Two of these stand on edge at a quadcopter's nose and hold the pilot's camera between them. Datum: x forward from the frame's centre, z up from the floor plate's top; mm.

- Floor plate, 3 thick: tabs 6.2 long at x 49.3 and 65.5 pass sideways through. Behind x 36.8 the floor widens and can be stood on.
- Lid, 2.5 thick, underside at z 20, front edge at x 38.2: hold its front down without screws. It has a slot 4.9 long at x 28.1. It enters nose first with its tail 20 degrees up, then swings down.
- M3 cross standoffs at (71.7, 31.8), (48.9, 25), (76.3, 4.4), (56.9, -5.9).
- Camera: M2 pivot at (63.3, 14), second screws 5.6 straight above or below it when level; tilts from level to 25 degrees up.
- An action camera puts 12 N on the top standoff.
- Solder joints may touch it.
- Cheap; one piece for both sides; 1,200 a year.

Everything here lies in one plane, so a flat plate routed from 2.5 mm phenolic laminate does the job. It insulates, costs little, and with both faces alike it serves either side.

The tab slots are 6.3 x 3.1 mm, 0.05 mm free all round, with drilled corners so that the tabs seat. The heel stands on the floor plate just behind x 36.8.

At the top a lug 2 mm high enters the lid's slot. Ahead of it a hook reaches back over the lid's front edge with 0.05 mm to spare. The lug's front leans back, which draws the lid under the hook as it swings down. The floor of the throat falls away 1.4 mm so that the lid's nose can dip.

Two arc slots, above and below the pivot, let the camera tilt from 4 degrees down to 28 up. Two large windows save mass. Stiffness under the 12 N is to be tested.

The part in build123d (millimetres):

```python
"""Side plate, drawn flat: x as in the brief, y is the brief's z. The main plate is the floor plate, the top plate the lid."""

from build123d import *

MAIN_T = 3
BAY_H = 20
TOP_T = 2.5
SIDE_T = 2.5
EDGE = 0.4
RELIEF, RELIEF_R = 2.2, 0.9  # run and radius of the undercut beside a tab, sized for the cutter
TAB_R = 0.5
HOLE = 3.2
QUADRANTS = [(1, -1), (-1, -1), (-1, 1), (1, 1)]
SHOULDER_X = 36.8
TAB_XS, TAB_L = (49.3, 65.5), 6.2
TOP_STOP_X = 38.2
LUG_X, LUG_L, LUG_H = 28.1, 4.6, 2  # the side plate's tab in the top plate
LUG_LAND = 0.3
LUG_SLOPE = 0.6
CAGE_HOLES = [(71.7, 31.8), (48.9, 25), (76.3, 4.4), (56.9, -5.9)]
HEEL_X, KEEL, KEEL_R = 32.7, -4.9, 1.2
SIDE_EDGE = [(52.6, KEEL, 3), (55.3, -9.1, 2.8), (58.7, -9.1, 2.8), (61.4, KEEL, 3), (69.5, KEEL, 8), (86.7, 7.7, 6), (87.6, 20, 30),
             (80.5, 32.2, 16), (73.2, 36.1, 6), (42.8, 26.7, 2), (40.3, 29.2, 0.8), (37, 26.6, 7)]
SLOT_PLAY = 0.05  # on each side, wherever one plate keys into another
HOOK_X, HOOK_Z = 35.3, BAY_H + TOP_T + SLOT_PLAY  # the hook's level underside lies over the top plate
THROAT_X = TOP_STOP_X + 2 * SLOT_PLAY  # the top plate is pushed home against this wall
SEAT_X, SEAT_R, THROAT_DIP = 35.4, 2, 1.4  # ahead of the seat the floor falls away, so that the plate's nose can dip as it swings in
THROAT_HOLE = (THROAT_X - 0.3, HOOK_Z - 0.7)  # drilled relief for the top plate's upper corner
BACK_KNEE, BACK_R = 19, 3  # where the sloping back edge turns up into the lug
REAR_WINDOW = [(34.8, 15.5, 1), (57, 19.2, 1.2), (61.2, 4.1, 1.5), (40, 4.1, 1.2)]
FRONT_WINDOW = [(65.6, 22.3, 1.2), (74.3, 25.6, 3), (78.6, 21, 10), (79.5, 14.3, 2), (70, 7.8, 1.2)]
CAMERA_AT, CAMERA_HOLE = (63.3, 14), 2.2
CAMERA_SLOT_R, CAMERA_SLOT_FROM, CAMERA_SLOT_ARC = 5.6, 86, 32
CORNER_HOLE, CORNER_SET = 1.6, 0.2  # drilled reliefs in the corners of the tab slots, sized for the cutter


def rounded(corners):
    """A polygon with a radius of its own at each corner."""
    area = sum(a[0] * b[1] - b[0] * a[1] for a, b in zip(corners, corners[1:] + corners[:1]))
    with BuildSketch() as sketch:
        Polygon(*[(x, y) for x, y, _ in corners[::1 if area > 0 else -1]], align=None)
        for x, y, radius in corners:
            if radius:
                fillet(sketch.vertices().sort_by_distance((x, y, 0))[0], radius)
    return sketch.sketch


def relief(x, y, along, into):
    """The two corners that undercut an edge at y beside a wall at x."""
    return [(x, y + into * RELIEF, RELIEF_R), (x + along * RELIEF, y, RELIEF_R)]


def rims(plate):
    """The outer edges of both faces of a plate."""
    faces = plate.faces().sort_by(Axis.Z)
    return faces[0].outer_wire().edges() + faces[-1].outer_wire().edges()


def corner_holes(x, y, length, width):
    """Where the four corner reliefs of a tab slot are drilled."""
    return [(x + i * ((length - CORNER_HOLE) / 2 + CORNER_SET), y + j * (width / 2 - CORNER_SET)) for i, j in QUADRANTS]


TAB_SLOTS = [(x, -MAIN_T / 2, TAB_L + 2 * SLOT_PLAY, MAIN_T + 2 * SLOT_PLAY) for x in TAB_XS]
SIDE_RELIEFS = [THROAT_HOLE, *[at for slot in TAB_SLOTS for at in corner_holes(*slot)]]


def tab_slots(slots):
    with BuildSketch() as sketch:
        for x, y, length, width in slots:
            with Locations((x, y)):
                RectangleRounded(length, width, RELIEF_R)
    return sketch.sketch


def side_outline():
    # The heel stands on the main plate, and the top plate lies on the seat between lug and hook
    back, front, stop = LUG_X - LUG_L / 2, LUG_X + LUG_L / 2, SHOULDER_X + SLOT_PLAY
    heel = [(HEEL_X, 0, TAB_R), *relief(stop, 0, -1, 1)[::-1], (stop, KEEL, KEEL_R)]
    hook = [(HOOK_X, HOOK_Z, TAB_R), (THROAT_X, HOOK_Z, RELIEF_R), (THROAT_X, BAY_H - THROAT_DIP, RELIEF_R), (SEAT_X, BAY_H, SEAT_R)]
    lug = [*relief(front, BAY_H, 1, -1)[::-1], (front, BAY_H + LUG_LAND, TAB_R), (front - LUG_SLOPE, BAY_H + LUG_H, TAB_R),
           (back, BAY_H + LUG_H, TAB_R), (back, BACK_KNEE, BACK_R)]
    return rounded([*heel, *SIDE_EDGE, *hook, *lug])


def side_windows():
    with BuildSketch() as sketch:
        add(rounded(REAR_WINDOW))
        add(rounded(FRONT_WINDOW))
        for turn in (0, 180):
            with BuildLine(mode=Mode.PRIVATE):
                arc = CenterArc(CAMERA_AT, CAMERA_SLOT_R, CAMERA_SLOT_FROM + turn, CAMERA_SLOT_ARC)
            SlotArc(arc, CAMERA_HOLE)
    return sketch.sketch


with BuildPart() as plate:
    extrude(side_outline(), SIDE_T)
    chamfer(rims(plate), EDGE)
    for cut in (side_windows(), tab_slots(TAB_SLOTS)):
        extrude(cut, SIDE_T, mode=Mode.SUBTRACT)
    with Locations(SIDE_RELIEFS):
        Hole(CORNER_HOLE / 2)
    with Locations(CAMERA_AT):
        Hole(CAMERA_HOLE / 2)
    with Locations(CAGE_HOLES):
        Hole(HOLE / 2)

result = plate.part
```
